Emergency stop control on top of a robotic mower; 20,000 a year.

Datum: hinge axis, on the centreline; x forward, z up.
- Hinge: 4 mm pin, held by lugs whose inner faces are 39.4 mm off centre.
- Upper stop: 3 mm cross pin at x 29, z -5.5.
- Deck below: z -13. It stops the bar after 5.25°.
- Two springs, 8 mm across, at x 39, y ±24; they push up at z 10.5, 3.7 N each at rest and 0.35 N more per mm.
- Two magnets, 8 x 3 mm, at x 52, y ±17, lower faces at z -7.4 at rest, over sensors.
- Room: x 10 to 69, y ±70, up to z 20. Behind x 10 only the strips from 34 to 39.4 mm off centre are free, up to z 5.
- Load: a 200 N slap anywhere on top.
- Sun and rain; must be found at a glance.

A hand in a hurry needs a large, bright target, so the bar is 129 x 50 mm with round ends and a slightly domed top. I mould it in red ASA, which keeps its colour in the sun, as a 2.4 mm shell.

Two arms, 4 mm thick, reach back to the hinge pin between the lugs. Two legs carry slots 6 mm high, whose lower ends meet the cross pin from below and hold the bar down against its springs. These sit in pockets under the top, and the magnets in tubes beside them.

The magnets must not take the slap, and the hinge only part of it. Two tubular feet near the front edge meet the deck first. Each has about 27 mm² at its tip, so even 300 N on one foot, from a slap on the bar's end, gives about 11 N/mm².

At the middle of the bar the springs ask for about 7 N to start it moving and 10 N at the end. Side cores in the mould form the pin holes and slots.

The model, in CadQuery:

```python
"""Stop bar, in the mower's coordinates: the hinge axis lies at x 39, z 231."""

import math
import cadquery as cq

SIDES = (-1, 1)                     # right, left
GLUE = 0.1
RIB_COVE = 0.8


def slope(degrees):
    return math.tan(math.radians(degrees))


def both(points):
    """The points of the left side, each with its twin on the right."""
    return [(x, s * y) for x, y in points for s in SIDES]


def peg(points, d, root, tip, draft=0.6):
    """Bosses or cores at the points: d across at the height root, narrowing toward the height tip."""
    height = abs(tip - root)
    direction = cq.Vector(0, 0, 1 if tip > root else -1)
    return cq.Workplane("XY").newObject([
        cq.Solid.makeCone(d / 2, d / 2 - height * slope(draft), height, cq.Vector(px, py, root), direction)
        for px, py in points
    ])


def rib(x0, x1, y, root, tip, thick=1.8, draft=0.6):
    """A straight rib along x, from x0 to x1."""
    less = 2 * abs(tip - root) * slope(draft)
    return (
        cq.Workplane("XY", origin=((x0 + x1) / 2, y, root))
        .rect(x1 - x0, thick)
        .workplane(offset=tip - root)
        .rect(x1 - x0 - less, thick - less)
        .loft(ruled=True)
    )


MAGNET_D, MAGNET_H = 8, 3
COVER_WALL = 2.4
HATCH_PIN_D = 3
STOP_X, STOP_L, STOP_W, STOP_LOW = 78, 129, 50, 231
STOP_CROWN = (45, 247, 500)         # x and height of the top of its sphere, and the radius
STOP_PIVOT = (39, STOP_LOW)
STOP_PIN_D = 4
STOP_ARM_Y = 37
STOP_SPRINGS, STOP_SEAT_Z = both([(78, 24)]), 241.5
STOP_MAGNETS = both([(91, 17)])
STOP_MAGNET_Z = 223.6
STOP_FOOT_Z = 223
STOP_FEET, STOP_LIMIT, STOP_SLOT = both([(90, 30)]), (68, 225.5), (4.6, 6)      # its lower stop, and the pin and slots that are its upper one


def ball(x, top, radius):
    return cq.Workplane("XZ", origin=(x, 0, top - radius)).sphere(radius)


def stop_body(wall=0.0):
    return (
        cq.Workplane("XY", origin=(STOP_X, 0, STOP_LOW))
        .slot2D(STOP_L - 2 * wall, STOP_W - 2 * wall, 90)
        .extrude(20, taper=2)
        .intersect(ball(STOP_CROWN[0], STOP_CROWN[1] - wall, STOP_CROWN[2] - wall))
        .faces("%SPHERE").edges()
        .fillet(1 if wall else 2.5)
    )


def stop_slot(length):
    """The slots of the legs; with the bar up, their lower ends lie on the limit pin."""
    return (
        cq.Workplane("XY", origin=(STOP_LIMIT[0], 0, STOP_LIMIT[1] + (STOP_SLOT[1] - HATCH_PIN_D) / 2))
        .box(STOP_SLOT[0], length, STOP_SLOT[1])
        .edges("|Y").fillet(1)
    )


(x, z), (leg_x, leg_z), top, rear = STOP_PIVOT, STOP_LIMIT, STOP_CROWN[1], STOP_X - STOP_W / 2

# slotted legs, spring pockets, feet and the magnets' seats
magnet_pockets = (
    cq.Workplane("XY", origin=(0, 0, STOP_MAGNET_Z))
    .pushPoints(STOP_MAGNETS)
    .circle((MAGNET_D + GLUE) / 2)
    .extrude(MAGNET_H)
)
inside = (
    rib(rear + 1.2, leg_x + 5.3, -STOP_ARM_Y, top, leg_z - 4, 2.4)
    .union(rib(rear + 1.2, leg_x + 5.3, STOP_ARM_Y, top, leg_z - 4, 2.4))
    .cut(stop_slot(100))
    .union(peg(STOP_SPRINGS, 12.2, top, STOP_LOW + 4, draft=1))
    .cut(peg(STOP_SPRINGS, 8.9, STOP_LOW + 4, STOP_SEAT_Z))
    .cut(peg(STOP_SPRINGS, 6.2, STOP_SEAT_Z, top, draft=1))
    .union(peg(STOP_FEET, 8.2, top, STOP_FOOT_Z, draft=1))
    .cut(peg(STOP_FEET, 4.4, STOP_FOOT_Z, top, draft=1))
    .union(peg(STOP_MAGNETS, MAGNET_D + 3.9, top, STOP_MAGNET_Z, draft=1))
    .cut(magnet_pockets)
    .cut(peg(STOP_MAGNETS, MAGNET_D - 0.8, STOP_MAGNET_Z + MAGNET_H, top, draft=1))
    .intersect(ball(STOP_CROWN[0], top - COVER_WALL / 2, STOP_CROWN[2] - COVER_WALL / 2))
)

part = stop_body().cut(stop_body(COVER_WALL)).union(inside)
# coves where the ribs and tubes meet the dome; the dome's own edges are longer than 50
part = part.faces("%SPHERE").edges().filter(lambda e: 15 < e.Length() < 50).fillet(RIB_COVE)
for y in (-STOP_ARM_Y, STOP_ARM_Y):     # arms to the hinge pin
    for s in SIDES:
        part = part.union(rib(x - 7, rear + 2, y, z, z + s * 4.5, 4))
part = part.cut(
    cq.Workplane("XZ", origin=(x, 0, z)).circle((STOP_PIN_D + 0.25) / 2).extrude(50, both=True)
)

result = part
```
